- A soft landing foot for a 76 g indoor quadcopter that stands on four of them. It should grip smooth tables and not mark them.
- Datum: the floor, z 0, on the foot's axis; mm.
- It sits under a round stub 5.2 across, whose end face is at z 2.4.
- A hole runs up through the stub: 2.9 across at the top, 3.0 at the mouth with a small lead-in, opening into a hollow at z 6.6.
- Free height in the hollow: 3.7, up to the motor. A rib stands 2.2 to one side of the axis.
- It is fitted by hand from below, with no access from above, and must stay on in a crash.
- At rest it carries 0.19 N; a hard landing on one foot brings about 9 N.
- 400,000 a year.

Grip, softness and a blind fit from below all point to an elastic piece that holds itself. Silicone is compression moulded, and it is soft enough for the head to be pulled out of its mould pocket.

The pad is 5.2 mm across, flush with the stub, and 2.4 mm high. Its lower edge is rounded by 1.6 mm, so it rolls rather than catches when the craft lands with some sideways speed.

A 2.9 mm stem fills the hole. Above it a 3.8 mm head springs open in the hollow and overlaps the hole's edge by 0.45 mm a side. The head's top is chamfered down to 2.4 mm, which enters the hole easily. A push on the pad can't be relied on to bring the rest through: the head must shrink from 3.8 to 2.9 mm, and the soft stem buckles under the hole or swells and jams in its 4.2 mm length. So a blind hole 1.2 mm across runs from the sole up to z 6.6. In it a blunt 1 mm pin pushes the head itself, wetted with water, and draws the stem thin behind it. At 1.2 mm high, the head stays well below the motor.

The blind hole leaves a ring 0.4 mm wide of the flat sole, which is 2 mm across. At rest the ring bears 0.19 N on 2 mm², about 0.1 N/mm², which barely dents silicone.

The part in build123d (millimetres):

```python
"""Foot."""

from math import radians, tan
from build123d import *

MID = 20  # mid plane over the floor
PLATE = 1.1
FINE_DRAFT = 0.7
CUP_Z = -14.5
STUB_D, FOOT_H, FOOT_STEM_D, FOOT_HEAD_D, FOOT_HEAD_H = 5.2, 2.4, 2.9, 3.8, 1.2
FOOT_BORE_D = 1.2  # for the 1 mm pin that pushes the head in
BASE = (Align.CENTER, Align.CENTER, Align.MIN)


def slope(angle):
    return tan(radians(angle))


def post(places, d, tip, root, mode=Mode.ADD, draft=FINE_DRAFT):
    """Round bosses or cored holes along z, d across at the tip and drafted toward the root."""
    with Locations([Plane((x, y, tip), z_dir=(0, 0, root - tip)) for x, y in places]):
        if draft:
            Cone(d / 2, d / 2 + abs(root - tip) * slope(draft), abs(root - tip), align=BASE, mode=mode)
        else:
            Cylinder(d / 2, abs(root - tip), align=BASE, mode=mode)


with BuildPart() as foot:
    Cylinder(STUB_D / 2, FOOT_H, align=BASE)
    fillet(foot.edges().sort_by(Axis.Z)[0], 1.6)
    floor = MID + CUP_Z + PLATE  # the head springs open over the cup's floor
    post([(0, 0)], FOOT_STEM_D, FOOT_H, floor, draft=0)
    post([(0, 0)], FOOT_HEAD_D, floor, floor + FOOT_HEAD_H, draft=0)
    chamfer(foot.edges().sort_by(Axis.Z)[-1], 0.7)
    post([(0, 0)], FOOT_BORE_D, floor, 0, Mode.SUBTRACT, draft=0)  # blind: the head stays solid

result = foot.part
```
